Wheel spray must not reach the power distribution board in a robot's chassis. Design the guard around it.

The board is 130 x 90 x 1.6 mm with 3 mm corners, the long side across the vehicle. It stands on four M3 standoffs, 10 mm long, at 120 x 80 mm. Their 6 mm studs screw into a 5 mm steel floor.

From the board's centre on that floor:
- the frame's sill is 70 mm inboard and the floor's edge 68 mm outboard;
- a motor driver's flange is 49 mm forward, a fuse's flange 51 mm rearward;
- the leads rise from the board and turn sideways; the lowest runs 75 mm above the floor and is 4 mm thick.

The body shell covers the space from above. Spray comes from the wheels in front and behind, whose tyres reach 105 mm above the floor and run at up to 2 m/s, and some water will get in. Range -10 to 55 °C. We build 110 a year.

Most spray arrives from the side and the leads leave upward, so the guard is a tub with a lid that closes round them. Nylon powder printing suits it: 110 a year don't pay for a mould, and PA12 stands the wet.

The inside is 131 x 91 mm, 0.5 mm clear of the board all round. With 2 mm walls the outside is 135 x 95 mm, which fits between sill, driver and fuse. The rim is 50 mm high. The lowest lead's level run has its underside at 73 mm, 23 mm above the rim.

Without the lid, the tub wouldn't keep all spray off the board. Drops that leave a tyre at 2 m/s can rise 0.2 m, and the tyres stand 55 mm above the rim, so some would fall in from above. The lid is a piece of its own, asked of the loom's designer, who sets where each lead rises. It is 2 mm PA12, split along the rows of leads so that it goes on after them, with a slit rubber bush round each lead. Its joints lap by 4 mm and are bedded in non-setting sealant, as they lie over the board.

The bushes only close round straight leads, and the lowest lead, bent at a radius of five times its thickness, 20 mm, starts to turn 55 mm above the floor. A 65 mm rim would clear the level run but stand 10 mm above the start of that bend, hence the 50 mm. The lid's top is at 52 mm, 3 mm below that bend and 21 mm under the lowest level run. The bushes may stand 2 mm above it.

The lid's skirt goes over the rim with 0.3 mm play. It is 1.2 mm thick and 12 mm deep, so the lid is 138 x 98 mm outside: 1 mm short of the sill, and 38 mm above the floor, over the driver's flange. Each short wall of the tub has a groove outside, 80 mm long, 2 mm high and 0.8 mm deep, 8 mm under the rim. Beads in the skirt, 1 mm proud, snap 0.7 mm deep into it.

The floor is 2 mm thick with four 3.4 mm holes. The board's own standoffs clamp it down, so the tub needs no screws, and 4 mm of each stud still reaches into the steel.

Water that gets in leaves through two notches, 10 mm wide and 4 mm high, at floor level. They are in the inboard wall, away from the wheels. The board stands 10 mm above the floor, clear of what collects there.

The model, in build123d:

```python
"""Power board tub. With its lid it keeps the wheels' spray off the board, and it drains toward the frame."""

from build123d import *

METRIC = {2: (0.4, 2.4, 3.8, 1.5), 2.5: (0.45, 2.9, 4.5, 2), 3: (0.5, 3.4, 5.5, 2.5), 4: (0.7, 4.5, 7, 3), 5: (0.8, 5.5, 8.5, 4),
          6: (1, 6.6, 10, 5), 8: (1.25, 9, 13, 6), 10: (1.5, 11, 16, 8)}
POWER_BOARD = (130, 90)
POWER_BOARD_HOLES = (120, 80)
TUB_WALL = 2
TUB_H = 50  # the lid on the rim stays under the lowest lead's bend
CUT = Mode.SUBTRACT


def rod(d, z0, z1, mode=Mode.ADD, at=Pos()):
    """A cylinder along the z of one place, or of each of several."""
    with Locations([p * Pos(0, 0, (z0 + z1) / 2) for p in (at if isinstance(at, list) else [at])]):
        Cylinder(d / 2, abs(z1 - z0), mode=mode)


def block(x, y, z, mode=Mode.ADD, at=Pos()):
    """A box from and to along each axis."""
    with Locations([p * Pos(*(sum(v) / 2 for v in (x, y, z))) for p in (at if isinstance(at, list) else [at])]):
        Box(*(abs(v[1] - v[0]) for v in (x, y, z)), mode=mode)


def pad(w, h, r, plane=Plane.XY, at=(0, 0)):
    """A rounded rectangle, as a sketch on that plane."""
    with BuildSketch(plane) as sketch, Locations(at):
        RectangleRounded(w, h, r)
    return sketch.sketch


def spaced(x, y):
    return [Pos(a * x / 2, b * y / 2) for a in (-1, 1) for b in (-1, 1)]


w, h = (v + 1 for v in POWER_BOARD)
with BuildPart() as tub:
    extrude(pad(w + 2 * TUB_WALL, h + 2 * TUB_WALL, 3.5 + TUB_WALL), TUB_H)
    extrude(pad(w, h, 3.5, Plane.XY.offset(TUB_WALL)), TUB_H, mode=CUT)
    rod(METRIC[3][1], 0, TUB_WALL, CUT, spaced(*POWER_BOARD_HOLES))
    block((-w / 2 - TUB_WALL, 1 - w / 2), (-5, 5), (TUB_WALL, TUB_WALL + 4), CUT, [Pos(0, y) for y in (-20, 20)])
    block((w / 2 + TUB_WALL - 0.8, w / 2 + TUB_WALL), (-40, 40), (TUB_H - 10, TUB_H - 8), CUT, [Pos(), Rot(0, 0, 180)])  # the lid snaps in here

result = tub.part
```
